Could you draw the disc that joins a robot's drive wheel to its gearbox? We'll need 1,000 a year.

On the inside is the gearbox's output flange, 63 mm across, with six M6 threads on a 50 mm circle. Round it sits a steel rim with the tyre. The rim has a recess 130 mm in diameter and 12 mm deep, whose floor is level with the gearbox flange and has twelve M4 threads on a 120 mm circle. The floor is open inside 110 mm, and the middle of the tyre, which is 160 mm across, lies 13 mm inboard of it. The gearbox flange stands 6 mm out of its housing. A flat cap, 111 mm across and 2 mm thick, closes the middle with three M4 screws on a 42 mm circle. Nothing but the cap's own low screw heads may stand out past the rim.

The wheel carries up to 1.2 kN, with 0.7 kN sideways in turns and 70 N m of torque. It should run true, and fitters will change tyres with hand tools.

Running true means centring on both neighbours in one chucking, so this is a turned disc of 6061-T6. Its rim fits the 130 mm recess with 0.04 mm play. On the back a collar 2 mm high closes round the edge of the 63 mm gearbox flange.

The recess is 12 mm deep and the cap takes 2 mm, so the middle is 10 mm thick. The six M6 screws have button heads 3.3 mm high and sit in counterbores 4 mm deep, which hides their heads under the cap and leaves 6 mm of metal beneath them.

Outside the cap the disc steps down to 6 mm, and the twelve M4 heads stay within the rim there. They have little to do: 70 N m at 60 mm radius is 1.17 kN, or about 100 N a screw. The side force and the wheel's load tilt the rim with 0.7 × 80 + 1.2 × 13 = 72 N m, which pulls the hardest-loaded screw with 2 × 72 / (12 × 0.06) = 200 N, and the side force itself adds 60 N. A tightened M4 clamps with over 3 kN. To change a tyre, a fitter takes off the cap and the six M6 screws, pulls off the whole wheel, and then parts the rim from the disc. A 24 mm hole in the middle is closed by the cap.

The part in CadQuery (millimetres):

```python
"""Wheel hub. z = 0 is the face that seats on the reducer's flange and in the rim."""

import math
import cadquery as cq

RIM_CIRCLE = 60
HUB_D, HUB_FLANGE, HUB_T, HUB_PILOT = 130, 6, 10, 2
CAP_D, CAP_CIRCLE = 111, 21
OUTPUT_D, OUTPUT_CIRCLE = 63, 25  # the reducer's output flange, with six M6
PLAY = 0.04  # in the rim's recess, on the diameter
CLEAR = {3: 3.4, 4: 4.5, 5: 5.5, 6: 6.6, 8: 9}


def cos(degrees):
    return math.cos(math.radians(degrees))


def sin(degrees):
    return math.sin(math.radians(degrees))


def polar(radius, count, start=0):
    return [(radius * cos(start + 360 * k / count), radius * sin(start + 360 * k / count)) for k in range(count)]


RIM_SCREWS, HUB_SCREWS, CAP_SCREWS = polar(RIM_CIRCLE, 12), polar(OUTPUT_CIRCLE, 6), polar(CAP_CIRCLE, 3, 90)


def turned(points):
    """A half section, as (radius, height), ready to be revolved about z."""
    return cq.Workplane("XZ").polyline(points).close()


r, face, pilot = (HUB_D - PLAY) / 2, CAP_D / 2 - 0.5, OUTPUT_D / 2
hub = (
    turned([(12, 0), (pilot, 0), (pilot, 0.5 - HUB_PILOT), (pilot + 0.5, -HUB_PILOT), (pilot + 6, -HUB_PILOT), (pilot + 6, 0), (r - 0.5, 0), (r, 0.5),
            (r, HUB_FLANGE), (face, HUB_FLANGE), (face, HUB_T), (12, HUB_T)])
    .revolve(360, (0, 0, 0), (0, 1, 0))
    .copyWorkplane(cq.Workplane("XY", origin=(0, 0, HUB_T)))
    .pushPoints(HUB_SCREWS)
    .cboreHole(CLEAR[6], 11, 4)
)
for places, size in ((RIM_SCREWS, CLEAR[4]), (CAP_SCREWS, 4)):
    hub = hub.pushPoints(places).hole(size)

result = hub
```
